This shaft carries a round cutting blade of 8 mm bore and 0.63 mm thickness and is driven by a belt pulley at up to 0.5 N m, turning anticlockwise seen from the blade. Measured from the blade's inner face towards the drive, a ring of 7.98 mm bore pressed on the shaft fills 0 to 6.8 mm, a bearing of 8 mm bore 6.8 to 11.8 mm, a belt flange 18.2 to 19 mm, the keyed 8 mm bore pulley 19 to 31.4 mm, a second flange up to 32.2 mm and a tail bearing 32.2 to 36.2 mm, closed by a cap whose boss enters it by 0.7 mm; on the outer side a clamp disc 2.3 mm thick must be centred with or without a blade. The shaft enters from the drive side with its front bearing on, the blade is pushed up with 50 N, the belt pulls 70 N, and yearly need is 300.

Blade and bearings set the diameter at 8 mm. The blade's 50 N acts 9.6 mm from the front bearing's middle, so bending there is 0.48 N m, or about 10 MPa. The shaft is 42CrMo4, hardened and ground for its fits.

A 10.4 mm collar runs from the front bearing to the first flange. It stops the bearing on one side and the pulley stack on the other, and nothing larger than the bearing has to pass through from the drive side. On the flange's side a wheel cannot grind the 7.99 mm seat right into a sharp corner, and what it leaves there can hold the flange off the collar. That corner therefore has a groove 0.4 mm wide and 0.2 mm deep. The front bearing's groove is 0.9 mm wide, and here would leave the 0.8 mm flange nothing to sit on.

There are three fits. The nose is 7.98 mm, so blade and disc slide on. The part under ring and bearing is 8.005 mm for pressing. The drive end is 7.99 mm, so the pulley comes off by hand. The nose stands 2 mm beyond the blade's inner face and still enters the disc with a blade fitted.

The M5 blade thread is right-handed, which the blade's drag tightens in this direction. An M3 in the tail draws the stack together.

The part in FreeCAD (millimetres):

```python
"""Spindle. It goes in from the belt's side with its front bearing on; then it stands on its tail while the fixing ring is pressed on.

z runs along the shaft towards the drive, and the blade's inner face lies at z = 0.2; names in X give places along z."""

import math
import FreeCAD as App
import Part
from FreeCAD import Vector

END_X = 30
EDGE = 0.3
TAP_DRILL = {2: 1.6, 2.5: 2.05, 3: 2.5, 4: 3.3, 5: 4.2}
SHAFT_D = 8  # the bore of every bearing; all have non-contact seals
BLADE_BEARING_W = 5
TAIL_BEARING_W = 4
JOURNAL = SHAFT_D + 0.005  # k5; the outer rings slide into H7 bores
PUSH_SEAT = SHAFT_D - 0.01  # for what comes off with the belt: a push fit, clamped from the end
WAVE_GAP = 0.9
KEY_W = 2
KEY_L = 6
KEYSEAT_DEPTH = 1.2
SLIP = 0.02
LIP_X = 6
COVER_T = 8.5
COVER_WALL = 1.2
COVER_FLOOR_X = END_X + COVER_T - COVER_WALL
PULLEY_L = 12.4
FLANGE_L = 0.8
CAP_BOSS_L = 0.7
TAIL_X = COVER_FLOOR_X - WAVE_GAP - TAIL_BEARING_W
PULLEY_X = TAIL_X - FLANGE_L - PULLEY_L
RELIEF_W, RELIEF_DEPTH = 0.9, 0.2  # grinding relief at the front bearing's shoulder
FLANGE_RELIEF_W = 0.4  # as deep, but narrower: the first flange must still find its seat
SHOULDER_D = 10.4
KEY_X = PULLEY_X + PULLEY_L / 2
SHAFT_END_X = TAIL_X + TAIL_BEARING_W - CAP_BOSS_L - EDGE
END_SINK, END_THREAD, END_DRILL = 4.2, 7.5, 9
DUST_RING_T = 1
FRONT_BEARING_X = LIP_X + DUST_RING_T
SPINDLE_COLLAR_X = FRONT_BEARING_X + BLADE_BEARING_W
BLADE_FACE_X = 0.2
BLADE_BORE = 8
NOSE_X, NOSE_THREAD, NOSE_DRILL = -1.8, 9, 11  # the nose centres the disc with or without a blade


def broken(corners):
    """Points (r, z) of a half section; a third number chamfers that corner."""
    points = []
    for before, corner, after in zip(corners[-1:] + corners[:-1], corners, corners[1:] + corners[:1]):
        here = corner[:2]
        if len(corner) == 2:
            points.append(here)
            continue
        for other in (before[:2], after[:2]):
            share = corner[2] / math.dist(here, other)
            points.append(tuple(a + (b - a) * share for a, b in zip(here, other)))
    return points


def half_section(corners):
    points = [Vector(r, 0, z) for r, z in broken(corners)]
    return Part.Face(Part.makePolygon(points + points[:1]))


def relief(d, shoulder, way, width=RELIEF_W):
    """Corners from a shoulder's root, through its relief groove, onto the journal that lies that way."""
    root, end = d / 2 - RELIEF_DEPTH, shoulder + way * width
    return [(root, shoulder), (root, end), (d / 2, end)][::way]


TAIL_END = [(PUSH_SEAT / 2, SHAFT_END_X, EDGE), (0, SHAFT_END_X)]
FLANGE_X = PULLEY_X - FLANGE_L
SPINDLE_SECTION = [
    (0, NOSE_X), ((BLADE_BORE - SLIP) / 2, NOSE_X, EDGE), ((BLADE_BORE - SLIP) / 2, BLADE_FACE_X + EDGE), (JOURNAL / 2, BLADE_FACE_X + EDGE),
    *relief(JOURNAL, SPINDLE_COLLAR_X, -1), (SHOULDER_D / 2, SPINDLE_COLLAR_X), (SHOULDER_D / 2, FLANGE_X), *relief(PUSH_SEAT, FLANGE_X, 1, FLANGE_RELIEF_W), *TAIL_END]


def keyseat(shaft_d, at, length=KEY_L):
    x, r = shaft_d / 2 - KEYSEAT_DEPTH, KEY_W / 2
    low, high = at - length / 2 + r, at + length / 2 - r
    outline = [
        Part.LineSegment(Vector(x, r, low), Vector(x, r, high)),
        Part.Arc(Vector(x, r, high), Vector(x, 0, high + r), Vector(x, -r, high)),
        Part.LineSegment(Vector(x, -r, high), Vector(x, -r, low)),
        Part.Arc(Vector(x, -r, low), Vector(x, 0, low - r), Vector(x, r, low)),
    ]
    return Part.Face(Part.Wire([curve.toShape() for curve in outline]))


PULLEY_KEYSEAT = (SHAFT_D, KEY_X, KEY_L)

spindle = half_section(SPINDLE_SECTION).revolve(Vector(0, 0, 0), Vector(0, 0, 1), 360)
spindle = spindle.cut(keyseat(*PULLEY_KEYSEAT).extrude(Vector(KEY_W, 0, 0)))

tail, down = Vector(0, 0, SHAFT_END_X), Vector(0, 0, -1)
spindle = spindle.cut(Part.makeCone(END_SINK / 2, 0, END_SINK / 2, tail, down))
spindle = spindle.cut(Part.makeCylinder(3 / 2, END_THREAD, tail, down))
spindle = spindle.cut(Part.makeCylinder(TAP_DRILL[3] / 2, END_DRILL, tail, down))

nose = Vector(0, 0, NOSE_X)
spindle = spindle.cut(Part.makeCylinder(5 / 2, NOSE_THREAD, nose))  # right-handed, as the shop's taps are: the blade must run so that it tightens
spindle = spindle.cut(Part.makeCylinder(TAP_DRILL[5] / 2, NOSE_DRILL, nose))

result = spindle
Part.show(result)
```
